- Joins the two lengths of a take-apart pole; the user plugs and unplugs it daily.
- Both tubes are aluminium, 19 mm outside with a 17 mm bore. The joint stays fixed in the upper one and slides in the lower.
- Datum: the foot of the upper tube. The pole's top is 1,450 mm above it and should not wobble by more than 10 mm from play here.
- An elastic cord, 3 mm thick, runs through the joint. Its anchor is a 14.1 mm plug, 8 mm long, pressed into the joint's upper end with a 16.6 mm flange resting on it.
- The upper tube is free inside for 100 mm, the lower one for 800 mm.
- Load: 60 N down the pole with 5 N m of bending, the pole's lean included.
- Dry indoor use.
- 20,000 a year, two per product.

Wobble sets the sliding end. At 16.75 mm in diameter it has 0.25 mm of play, and over 50 mm of length that lets the pole's top move 0.25 × 1,450 / 50 = 7 mm.

The fixed end is 35 mm long and 17.05 mm in diameter, knurled and pressed in. Steel S235 is harder than the tube, so the knurl bites into it. Between the two ends a collar 19 mm in diameter and 1.5 mm thick takes both tube ends. The 60 N passes through it, not through the press fit.

The 14 mm bore passes the cord and grips its anchor. The wall that is left is 1.4 mm on the sliding end, and 5 N m gives 5,000 / 236 = 21 MPa there.

All of this is round, so it is turned from steel tube, with tapered ends to lead it in, then plated for daily handling.

The part in CadQuery (millimetres):

```python
"""Spigot. z = 0 is the foot of the upper tube; the seat toward -z is knurled and pressed into it."""

import cadquery as cq

POLE_D = 19
TUBE_WALL = 1
COLLAR_H = 1.5
SPIGOT_BORE, SPIGOT_FIXED, SPIGOT_FREE, SPIGOT_PRESS, SPIGOT_PLAY = 14, 35, 50, 0.05, 0.25
BORE = POLE_D - 2 * TUBE_WALL

SPIGOT_PROFILE = [((BORE + SPIGOT_PRESS) / 2 - 0.5, -SPIGOT_FIXED), ((BORE + SPIGOT_PRESS) / 2, 1.5 - SPIGOT_FIXED), ((BORE + SPIGOT_PRESS) / 2, 0), (POLE_D / 2, 0),
                  (POLE_D / 2, COLLAR_H), ((BORE - SPIGOT_PLAY) / 2, COLLAR_H), ((BORE - SPIGOT_PLAY) / 2, COLLAR_H + SPIGOT_FREE - 1.5), ((BORE - SPIGOT_PLAY) / 2 - 0.5, COLLAR_H + SPIGOT_FREE)]
corners = [*SPIGOT_PROFILE, (SPIGOT_BORE / 2, COLLAR_H + SPIGOT_FREE), (SPIGOT_BORE / 2, -SPIGOT_FIXED)]

result = cq.Workplane("XZ").polyline(corners).close().revolve(360, (0, 0, 0), (0, 1, 0))
```
